A sewing head's C-shaped body holds the needle's rod and lever in a room open at one side. This part closes it against lint and fingers.

Datum: needle line x 0, sewing plate top z 0, x forward, z up, in mm.

- Body face: column x −95 to −66; foot z −70 to −3, reaching at least x −28; arm z 87 to 148; nose underside z 65, front x 14. A slope joins arm and nose from (−30, 87) to (−18, 65). Inside corners at (−66, −3), (−66, 87) and (−30, 87) have radius 8.5, the nose's corner at (−18, 65) radius 4.
- M3 threads at (−90.5, −45), (−90.5, 10), (−90.5, 64), (−79, 141), (8, 143), (−13, 71), (−45, −58), (−60, −62).
- Oil must reach (−76.4, 5) and (−17, 110) with the part in place.
- Keep off a raised rim behind x −86 above z 73 (corner radius 4), a guard ahead of x −6 from z 66 to 127 (corner radius 5), another ahead of x −37.5 from z −49.5 to −8, and the sewing plate ahead of x −52 down to z −12.
- 150 a year.

The face is flat and carries no load, so a single 1.5 mm blank of 5052-H32 is enough, cut by laser with no bends.

The outline follows the C of the body. It keeps at least 0.5 mm inside the body's edges, so a small shift on the screws never leaves a lip to catch cloth. It steps round the raised rim, both guards and the sewing plate with 0.5 to 2 mm to spare.

Eight 3.4 mm holes let the M3 screws find their threads. Two 5 mm ports stand opposite the oiling points, so daily oiling undoes nothing.

Fingers can meet the outer edge, so it gets a 0.3 mm chamfer on the mill after cutting.

The part in build123d (millimetres):

```python
"""Side cover."""

import math
from build123d import *

Y = Vector(0, 1, 0)
Z = Vector(0, 0, 1)
LOW = (Align.CENTER, Align.CENTER, Align.MIN)
CLEAR = {3: 3.4, 4: 4.5, 5: 5.5, 8: 9, 10: 11}  # ISO 273 medium
REAR = -95
COLUMN_X = -66
NOSE_X = 14
BOTTOM = -70
BED_Z = -3
NOSE_Z = 65
ARM_Z = 87
CROWN = 148
DROP_X = (-30, -18)  # the slope from the arm down to the nose
THROAT_R = 8.5
FLANGE_Z = 73
REAR_WALL = 9
COVER_T = 1.5
COVER_EDGE = 0.3  # the break round the side cover's outer face
THROW = 6
LEVER_X, LEVER_Z = -61, 114
LEVER_TAIL = 16.5
LEVER_Y = 5
SWING = math.degrees(math.asin(THROW / LEVER_TAIL))  # the lever stands at the end of its swing, needle down
LEVER_AT = Pos(LEVER_X, LEVER_Y, LEVER_Z) * Rot(0, SWING, 0)
BALL = (LEVER_AT * Pos(-LEVER_TAIL, -LEVER_Y, 0)).position
OIL_PORT = 5
SIDE_PORTS = [(round(BALL.X, 1), 5), (-17, 110)]  # to the strap's wick, and to the link
THROAT_X = -52
GUARD_X = -6
GUARD_ZS = (66, 127)
LOOPER_COVER_X = -37.5
SIDE_SCREWS = [(-90.5, -45), (-90.5, 10), (-90.5, 64), (-79, 141), (8, 143), (-13, 71), (-45, -58), (-60, -62)]


def at(origin, z=Z, x=None):
    """A place with its z axis, and its x axis if that matters."""
    return Plane(Vector(origin), x_dir=x, z_dir=z).location


def plug(d, length, way, spots, mode=Mode.ADD):
    """Round features that start at spots and run along way."""
    with Locations(*[at(p, way) for p in spots]):
        Cylinder(d / 2, length, align=LOW, mode=mode)


def bore(d, depth, way, spots):
    plug(d, depth, way, spots, Mode.SUBTRACT)


def outline(corners, plane=Plane.XY):
    """A face through corners (u, v) or (u, v, radius)."""
    with BuildSketch() as sketch:
        Polygon(*[c[:2] for c in corners], align=None)
        for u, v, r in (c for c in corners if len(c) > 2 and c[2]):
            fillet(sketch.vertices().sort_by_distance((u, v, 0))[0], r)
    face = sketch.face()
    return plane * (face if face.normal_at().Z > 0 else -face)


def side_cover_outline():
    rim, flange, guard = 0.5, REAR + REAR_WALL + 0.5, GUARD_X - 0.5
    return outline([(REAR + rim, BOTTOM + rim, 2), (LOOPER_COVER_X - 1, BOTTOM + rim, 2), (LOOPER_COVER_X - 1, BED_Z - 11, 2),
                    (THROAT_X - rim, BED_Z - 11, 2), (THROAT_X - rim, BED_Z - 1, 2), (COLUMN_X - rim, BED_Z - 1, THROAT_R + rim),
                    (COLUMN_X - rim, ARM_Z + rim, THROAT_R + rim), (DROP_X[0] + rim, ARM_Z + rim, THROAT_R + rim), (DROP_X[1] + rim, NOSE_Z + rim, 4), (guard, NOSE_Z + rim, 2),
                    (guard, GUARD_ZS[1] + rim, 1), (NOSE_X - rim, GUARD_ZS[1] + rim, 2), (NOSE_X - rim, CROWN - rim, 2), (flange, CROWN - rim, 2),
                    (flange, FLANGE_Z - rim, 4), (REAR + rim, FLANGE_Z - rim, 2)], Plane.XZ)


def side_cover_blank():
    with BuildPart() as cover:
        extrude(side_cover_outline(), amount=COVER_T, dir=Y)
        bore(CLEAR[3], COVER_T, Y, [(x, 0, z) for x, z in SIDE_SCREWS])
        bore(OIL_PORT, COVER_T, Y, [(x, 0, z) for x, z in SIDE_PORTS])
    return cover.part


with BuildPart() as cover:
    add(side_cover_blank())
    chamfer(cover.faces().sort_by(Axis.Y)[-1].outer_wire().edges(), COVER_EDGE)

result = cover.part
```
